In a hand-tightened laboratory clamp, a swinging arm presses glass of 10 to 35 mm against a stationary jaw, 53 mm ahead of the 3.1 mm rivet on which it turns. All sizes are from that rivet. The arm hinges between two fixed ears 6.6 mm apart. A 6.35 mm stud runs fore and aft behind the rivet, its axis 8.5 mm toward the stationary jaw, and must halt the arm 14 degrees open from parallel; shut, the arm stands 23 degrees the other way. A 4.17 mm bolt passes through 17 mm ahead, leaning up to 11 degrees to the arm, with a 7.2 mm spring round it inside and a wing nut with a 10 mm seat outside. Firm fingers put 440 N in the bolt and 140 N on the glass. We need 30,000 a year, able to stand wiping with water and ethanol.

Between bolt and glass the arm carries 140 N on a 36 mm lever, so it needs depth more than thickness. S355-class strip of 1.2 mm is blanked and pressed into a channel, open toward the glass, that climbs onto a 23 mm high jaw as a stiffening rib. Tumbling takes off the burrs, and zinc plating follows.

Toward the rivet the channel narrows to 6.2 mm outside, leaving 0.2 mm each side between the fixed ears. The 3.3 mm holes turn freely on the rivet, with more than 2.9 mm of metal round them.

The ears end in a nearly square corner, 6.5 mm behind the rivet and 4.7 mm toward the stud. Both corners meet the stud at 14 degrees, so no separate stop is needed.

The bolt's slot is 5.2 x 4.5 mm with round ends, long enough for the lean. Round it the back swells by 0.9 mm, so the nut rocks on a crown near the bolt's axis and does not bend the bolt by bearing on its rim.

CAD program (build123d, mm):

```python
"""Moving arm."""

from collections import namedtuple
from functools import cache
from itertools import pairwise
from math import cos, pi, radians, sin, tan
from build123d import *

SHEET = 1.2
JAW_R, JAW_H, JAW_X, JAW_Y = 10, 23, -53, 5  # the jaw's round root centres glass of up to 20
TIP_FLANK, HEEL_FLANK = 20, 35  # degrees: larger glass lies on these two straight flanks
JAW_TIP_X, JAW_HEEL_X, JAW_CORNER_R, HEEL_R, NECK_R = -62, -42.5, 2.5, 1.5, 3.5
FLOOR, FORM_BASE = 11.8, -6  # inside of the channel's back, and foot of the press tools
RIB_KNEE_X, RIB_CREST, RIB_END = -38.5, (-50, 18), (-60, 12.5)
KNEE_R, CREST_R, RIB_BLEND_R, EDGE_BLEND_R = 6, 15, 4, 10
EAR_R, EAR_ROOT, EAR_TIP, EAR_ROOT_R = 4.6, 5.5, 4.4, 1.5
EDGE_AT_EAR, EDGE_AT_POCKET, EDGE_AT_JAW = 5, 5.5, 8.7  # free edge of the channel's walls
STOP_X, STOP_Y, STOP_R = 6.5, -4.7, 0.8  # square corner of the moving arm's ears, which meets the stem when the jaws are wide open
BOLT_X = -17
RIVET_HOLE = 3.3
SLOT_L, SLOT_W = 5.2, 4.5  # the loose bolt leans in such a slot in each arm
OVAL_R = 2.2
Section = namedtuple("Section", "half corner rise")
TROUGH, OUTER_EARS, INNER_EARS = Section(3.6, 3.3, 0), Section(3.3, 3, 0), Section(1.9, 1.6, -1.2)
POCKET = Section(4.4, 1.1, 0.9)  # seats the spring; its back swells, so that the bolt's head and the nut bear near the bolt's axis
TROUGH_END, POCKET_X, POCKET_END, TOOL_END = -25, -17.5, -12, 24
POCKET_ROWS = ((TROUGH_END, TROUGH), (POCKET_X, POCKET), (POCKET_END, OUTER_EARS))
MOVING_ROWS = (*POCKET_ROWS, (-EAR_ROOT, INNER_EARS), (TOOL_END, INNER_EARS))
BACK = FLOOR + SHEET


def rounded_outline(corners):
    """A face through corners (x, y, radius)."""
    with BuildSketch() as outline:
        Polygon(*[c[:2] for c in corners], align=None)
        for x, y, radius in corners:
            if radius:
                fillet(outline.vertices().sort_by_distance((x, y, 0))[0], radius)
    return outline.sketch


def section_at(rows, x):
    """The channel's section at x: each row blends into the next."""
    (x0, a), (x1, b) = next(pair for pair in pairwise(rows) if x <= pair[1][0])
    share = (1 - cos(pi * (x - x0) / (x1 - x0))) / 2
    return Section(*(p + (q - p) * share for p, q in zip(a, b)))


def channel_section(rows, x, skin):
    half, corner, rise = section_at(rows, x)
    with BuildSketch(Plane.YZ.offset(x)) as section:
        with Locations((FLOOR + rise + skin, 0)):
            RectangleRounded(2 * (FLOOR - FORM_BASE), 2 * (half + skin), corner + skin, align=(Align.MAX, Align.CENTER))
        split(bisect_by=Plane.YZ.offset(FORM_BASE))
    return section.sketch


def on_flank(angle, x, skin=0):
    """The point at x of the jaw's flank that slopes by this angle: -TIP_FLANK or HEEL_FLANK."""
    return Vector(x, JAW_Y + (JAW_R + skin) / cos(radians(angle)) - (x - JAW_X) * tan(radians(angle)))


def jaw_outline(skin):
    """A shallow V with a round root, its flanks run on past tip and heel."""
    apex = JAW_X + (JAW_R + skin) * sin(radians(HEEL_FLANK - TIP_FLANK) / 2) / cos(radians(HEEL_FLANK + TIP_FLANK) / 2)
    tip, root, heel = on_flank(-TIP_FLANK, JAW_TIP_X - JAW_R, skin), on_flank(HEEL_FLANK, apex, skin), on_flank(HEEL_FLANK, JAW_HEEL_X + JAW_R, skin)
    return rounded_outline([(tip.X, FORM_BASE, 0), (heel.X, FORM_BASE, 0), (heel.X, heel.Y, 0), (root.X, root.Y, JAW_R + skin), (tip.X, tip.Y, 0)])


@cache
def jaw_form(skin):
    """The jaw, and the channel that climbs onto it and runs out there as a rib."""
    with BuildPart() as form:
        with BuildSketch():
            add(rounded_outline([(TROUGH_END, FORM_BASE, 0), (TROUGH_END, FLOOR, 0), (RIB_KNEE_X, FLOOR, KNEE_R), (*RIB_CREST, CREST_R),
                                 (*RIB_END, 0), (RIB_END[0], FORM_BASE, 0)]))
            if skin:
                offset(amount=skin, kind=Kind.INTERSECTION)
        extrude(amount=TROUGH.half + skin, both=True)
        fillet([e for e in form.edges().filter_by(Plane.XY) if e.bounding_box().min.Y > 0], TROUGH.corner + skin)
        split(bisect_by=Plane.YZ.offset(TROUGH_END), keep=Keep.BOTTOM)
        split(bisect_by=Plane.ZX.offset(FORM_BASE))
        extrude(jaw_outline(skin), JAW_H, both=True)
        rims = [e for f in form.faces() if f.bounding_box().size.Z > JAW_H / 2 and f.bounding_box().min.Y > 0 for e in f.edges()]
        fillet([e for e in form.edges() if e in rims and max(abs(v.Z) for v in e.vertices()) < JAW_H / 2], RIB_BLEND_R - skin)  # the rib's foot
    return form.part


@cache
def arm_form(rows, skin):
    """The solid that an arm is pressed over (skin 0), or the same with the sheet on it (skin SHEET)."""
    with BuildPart() as form:
        add(jaw_form(skin))
        for (x0, a), (x1, b) in pairwise(rows):
            if a == b:
                extrude(channel_section(rows, x0, skin), x1 - x0, dir=(1, 0, 0))
            else:
                loft([channel_section(rows, x0 + (x1 - x0) * k / 8, skin) for k in range(9)])
    return form.part


rows = MOVING_ROWS
tail = [(STOP_X, STOP_Y, STOP_R), (STOP_X, BACK, 0)]
slot_r = OVAL_R

outward = Vector(0, 1).rotate(Axis.Z, TIP_FLANK)
tip_in, tip_edge, tip_out = (on_flank(-TIP_FLANK, JAW_TIP_X) + outward * d for d in (-SHEET, 1.5 * SHEET, JAW_R))
wide, end = POCKET.half + SHEET + 0.1, tail[-1][0]
side_view = [(tip_out.X, tip_out.Y, 0), (tip_in.X, tip_in.Y, 0), (JAW_HEEL_X, EDGE_AT_JAW, 0), (TROUGH_END, EDGE_AT_POCKET, EDGE_BLEND_R),
             (-EAR_ROOT, EDGE_AT_EAR, EAR_ROOT_R), (-EAR_TIP, -EAR_R, EAR_R), *tail, (end, tip_out.Y, 0)]
back_view = [(tip_edge.X, JAW_H / 2, JAW_CORNER_R), (JAW_HEEL_X, JAW_H / 2, HEEL_R), (JAW_HEEL_X, wide, NECK_R), (end + 1, wide, 0)]
with BuildPart() as arm:
    add(arm_form(rows, SHEET))
    add(arm_form(rows, 0), mode=Mode.SUBTRACT)
    with BuildSketch():
        add(rounded_outline(side_view))
        Circle(RIVET_HOLE / 2, mode=Mode.SUBTRACT)
    extrude(amount=JAW_H, both=True, mode=Mode.INTERSECT)
    with BuildSketch(Plane.XZ):
        add(rounded_outline([(x, -z, r) for x, z, r in back_view] + back_view[::-1]))
        with Locations((BOLT_X, 0)):
            RectangleRounded(SLOT_L, SLOT_W, slot_r, mode=Mode.SUBTRACT)
    extrude(amount=JAW_H, both=True, mode=Mode.INTERSECT)

result = arm.part
```
